A spray drone's electronics need a removable cover that keeps off rain, drift and sun; 300 are wanted a year. Measured from the centre of its rim plane, the cover sits on a lower tray with an eight-sided rim, 289 mm across flats and with corners cut by 44 mm, and is held by M3 screws at (±68, ±144.5) and (±144.5, 0). Inside, a frame 270 mm across reaches 43 mm up, its bolt ends 49 mm; electronic modules reach 64 mm within ±24 × ±36 mm and 62 mm out to x = ±91, y = ±27. Four arms leave at 45° through rubber collars, each with a round top of 34.7 mm radius centred 13 mm above the rim. A camera 102 mm wide stands just outside the front wall, up to 51 mm high. It carries only air loads and handling.

A light cover with no structural load suits a single formed sheet. ASA keeps its colour and toughness in sunlight, and thermoforming needs only a cheap tool for 300 a year. The formed skin has about 1.8 times the area of the rim's opening, so it takes 3 mm sheet to end up about 1.7 mm thick on average; 2 mm sheet would thin to about 1.1 mm.

The walls lean by 3° for release and rise 56 mm to a rounded shoulder. The roof then slopes up to a flat crown at 84 mm, which leaves about 18 mm over the tallest module. A curved brow is scooped into the front above the camera.

The screws stand on the wall line, so flutes of 6 mm radius let their heads and a driver down to the 4 mm flange. The flutes also stiffen the long flat walls. Their axes start 2 mm outside the wall line, so that their inner skin passes 1.3 mm from the frame's top edge; at 1 mm only 0.3 mm would be left, which the play of the screws and the spread of forming can use up. The screw heads still have 1.5 mm to the flutes. The brow's floor, if carried on outward, would pass 1.1 mm over the shoulder's edge, low enough for the front flutes to run out into it; at 1.5 mm they would all but end on its edge. The four arm openings are trimmed after forming to a 35 mm radius, 0.3 mm outside the collars, so the canopy lifts straight off with the arms in place.

The part in CadQuery (millimetres):

```python
"""Canopy. The rim plane lies at z = 456 and the front is -y; left and right are as seen from in front."""

from math import cos, degrees, hypot, radians, sin, sqrt, tan
import cadquery as cq

ARM_Z = 472
ARM_ANGLES = (225, 315, 45, 135)  # front left, front right, rear right, rear left
CLEAR = {3: 3.4, 4: 4.5, 5: 5.5}
RIM_Z, SHOULDER_Z, CROWN_Z = 456, 512, 540
RIM_HALF, RIM_CORNER, FLANGE_HALF, SHELL_DRAFT = 144.5, 44, 148.5, 3
CANOPY_WALL = 1.7
CROWN_HALF, CROWN_FRONT, CROWN_REAR = 59, 113, 66
BROW_R, BROW_SLOPE, APRON_SLOPE = 232, 60, 28
FLUTE_R, FLUTE_X, FLUTE_OUT = 6, 68, 2  # far enough out to clear the frame's top edge by 1.3 mm
ARCH_R, ARCH_DROP = 35, 3
CORNER_R = (2 * RIM_HALF - RIM_CORNER) / sqrt(2)
COLLAR_T = 6


def polar(radius, angle):
    a = radians(angle)
    return (radius * cos(a), radius * sin(a))


def corners(x, y):
    return [(x, y), (-x, y), (-x, -y), (x, -y)]


RIM_BOLTS = corners(FLUTE_X, RIM_HALF) + [(RIM_HALF, 0), (-RIM_HALF, 0)]


def octagon(half, corner):
    a = half - corner
    return [(-a, -half), (a, -half), (half, -a), (half, a), (a, half), (-a, half), (-half, a), (-half, -a)]


def creases(part, least=5):
    """The edges at which two faces meet at an angle."""
    sides = {}
    for face in part.Faces():
        for edge in face.Edges():
            sides.setdefault(hash(edge), (edge, []))[1].append(face.normalAt(edge.positionAt(0.5)))
    return [edge for edge, normals in sides.values() if degrees(normals[0].getAngle(normals[-1])) > least]


def one(body):
    return cq.Workplane(obj=max(body.solids().vals(), key=lambda s: s.Volume()))


def shell_outline(z, inset):
    """The eight-sided plan of the shell's wall at height z."""
    back = inset + (z - RIM_Z) * tan(radians(SHELL_DRAFT))
    return RIM_HALF - back, RIM_CORNER - back * (2 - sqrt(2))


def flutes(body, inset, height):
    spread = tan(radians(SHELL_DRAFT)) / 2
    for x, y in RIM_BOLTS:
        out = cq.Vector(0, y / RIM_HALF, 0) if abs(y) == RIM_HALF else cq.Vector(x / RIM_HALF, 0, 0)
        flute = cq.Solid.makeCone(
            FLUTE_R + inset,
            FLUTE_R + inset + height * spread,
            height,
            cq.Vector(x, y, RIM_Z - 5) + out * FLUTE_OUT,
            cq.Vector(0, 0, 1) - out * spread,
        )
        body = body.cut(cq.Workplane(obj=flute))
    return body


def flute_edges(part, rim):
    edges = []
    for e in creases(part, 45):
        mid = e.positionAt(0.5)
        if abs(mid.z - rim) > 1 and min(hypot(mid.x - x, mid.y - y) for x, y in RIM_BOLTS) < 14:
            edges.append(e)
    return edges


def canopy_form(inset):
    """The canopy as a solid, inset from its outer skin."""
    foot = RIM_Z - 2 - inset
    shoulder, crown = SHOULDER_Z - 0.8 * inset, CROWN_Z - inset
    side, front, rear = CROWN_HALF - 0.2 * inset, CROWN_FRONT - 0.4 * inset, CROWN_REAR - 0.2 * inset
    rings = [
        cq.Wire.makePolygon([cq.Vector(x, y, z) for x, y in octagon(*shell_outline(z, inset))], close=True)
        for z in (foot, shoulder)
    ]

    def back(angle):
        return (side * cos(radians(angle)), rear - side + side * sin(radians(angle)))

    nose, cheek = (side - 6, 6 - front), (side, 13 - front)
    top = (
        cq.Workplane("XY", origin=(0, 0, crown))
        .moveTo(-nose[0], nose[1])
        .threePointArc((0, -front), nose)
        .lineTo(*cheek)
        .lineTo(*back(0))
        .threePointArc(back(25), back(50))
        .threePointArc(back(90), back(130))
        .threePointArc(back(155), back(180))
        .lineTo(-cheek[0], cheek[1])
        .close()
        .val()
    )

    # the scoop over the camera
    run = 40 / tan(radians(BROW_SLOPE))
    radius = BROW_R - inset / sin(radians(BROW_SLOPE))
    scoop = cq.Solid.makeCone(
        radius + run, radius - run, 80,
        cq.Vector(0, BROW_R - CROWN_FRONT + 2, CROWN_Z - 40), cq.Vector(0, 0, 1),
    )
    down = cq.Vector(0, sin(radians(APRON_SLOPE)), -cos(radians(APRON_SLOPE)))
    floor = cq.Vector(0, -shell_outline(SHOULDER_Z, 0)[0], SHOULDER_Z + 1.1) + down * inset
    apron = (
        cq.Workplane(cq.Plane(origin=floor, xDir=cq.Vector(1, 0, 0), normal=down))
        .rect(600, 600)
        .extrude(200)
    )
    brow = (
        cq.Workplane("XY", origin=(0, -130, CROWN_Z - 10))
        .box(260, 90, 50)
        .cut(cq.Workplane(obj=scoop))
        .cut(apron)  # the front flutes run out into this floor
    )

    form = cq.Workplane(obj=cq.Solid.makeLoft([*rings, top], True)).cut(brow)
    form = form.edges().filter(lambda e: abs(e.Center().z - shoulder) < 0.1).fillet(4 - inset)
    form = flutes(form, inset, 80)
    form = form.newObject(flute_edges(form.val(), foot)).fillet(3 - inset)
    return one(form)


def arches(body):
    """The four openings for the arm collars."""
    for angle in ARM_ANGLES:
        plane = cq.Plane(
            origin=(*polar(CORNER_R - COLLAR_T - 8, angle), ARM_Z - ARCH_DROP),
            xDir=(*polar(1, angle + 90), 0),
            normal=(*polar(1, angle), 0),
        )
        arch = (
            cq.Workplane(plane)
            .moveTo(-ARCH_R, -40)
            .lineTo(ARCH_R, -40)
            .lineTo(ARCH_R, 0)
            .threePointArc((0, ARCH_R), (-ARCH_R, 0))
            .close()
            .extrude(70)
        )
        body = body.cut(arch)
    return body


flange = cq.Workplane("XY", origin=(0, 0, RIM_Z)).box(
    2 * FLANGE_HALF, 2 * FLANGE_HALF, CANOPY_WALL, centered=(True, True, False)
)
below = cq.Workplane("XY", origin=(0, 0, RIM_Z - 10)).box(400, 400, 10, centered=(True, True, False))
bolts = (
    cq.Workplane("XY", origin=(0, 0, RIM_Z))
    .pushPoints(RIM_BOLTS)
    .circle(CLEAR[3] / 2)
    .extrude(CANOPY_WALL)
)

canopy = canopy_form(0).union(flange).cut(below).cut(canopy_form(CANOPY_WALL))
canopy = arches(canopy).cut(bolts)

result = one(canopy)
```
